A gearmotor pulls a sprung tow pin down through this part, which carries a roller that presses on the pin's disc. The motor's 14 mm shaft has a shoulder, taken as zero, then a 14.5 mm seat with a 5 x 5 x 12 round-ended key and an M5 thread in its end; the roller's stud is 10 mm, with a 12 mm spacer over its plain shank and an M10 x 1 thread on its last 12 mm, half a turn must move the pin 50 mm, and at the top the roller must stand 2 mm clear of the disc. The disc's rim passes 23 mm from the shoulder and a fixed plate 3 mm behind it, the pin's housing and the heads of the plate's screws begin 40 mm from the shaft's axis, the spring pushes with up to 120 N, the motor gives 12 Nm and 24 Nm when stalled, and 40 are needed a year.

Half a turn must cover 50 mm of stroke and 2 mm of free travel, so the throw is 26 mm. The spring then asks for only 120 N x 26 mm = 3.1 Nm.

The crank is laser-cut from 15 mm S235. That is 0.5 mm more than the shaft's seat, so an end screw, with a washer 22 mm wide and 2 mm thick to span the bore, clamps it against the shoulder and fixes the roller's position. It leaves 8 mm to the disc for the washer and the screw's head.

The shaft's bore is reamed and its keyway broached; the stud's hole is tapped. The outline is 32 mm wide at the shaft's axis and 27 mm at the stud's, which leaves 8 mm of steel beside the stud and 7 mm beyond it. Its tip swings 38 mm from the shaft's axis, just clear of the housing and the screw heads.

The key is the weak point. In a stall it presses with 24 Nm / 7 mm = 3.4 kN on 7 x 2 mm, or 245 N/mm². That is about the plate's yield and acceptable only as a rare event.

CAD program (CadQuery, mm):

```python
"""Crank. A key carries its torque; an end screw draws it against the shaft's shoulder, which sets the roller's gap to the pin."""

import cadquery as cq

MOTOR_SHAFT = 14
CRANK_T = 15
CRANK_R = 12
CRANK_HUB = 17
THROW = 26
ROLLER_STUD = (10, 23)
WORM_SHAFT = 14

PINION_KEYWAY = (5, MOTOR_SHAFT / 2 + 2.3)


def keyway(part, width, reach):
    return part.pushPoints([(reach / 2, 0)]).rect(reach, width).cutThruAll()


def crank_blank():
    return (
        cq.Workplane("XY")
        .polyline([
            (-CRANK_R, THROW + CRANK_R),
            (-CRANK_HUB, -CRANK_HUB),
            (CRANK_HUB, -CRANK_HUB),
            (CRANK_HUB, CRANK_R),
            (CRANK_R, THROW + CRANK_R),
        ])
        .close()
        .extrude(CRANK_T)
        .edges("|Z and <Y").fillet(12)
        .edges("|Z and >Y").fillet(CRANK_R - 1)
        .faces(">Z").workplane(origin=(0, 0, 0))
        .hole(WORM_SHAFT)
    )


crank = crank_blank().pushPoints([(0, THROW)]).hole(ROLLER_STUD[0])
crank = keyway(crank, *PINION_KEYWAY)

result = crank
```
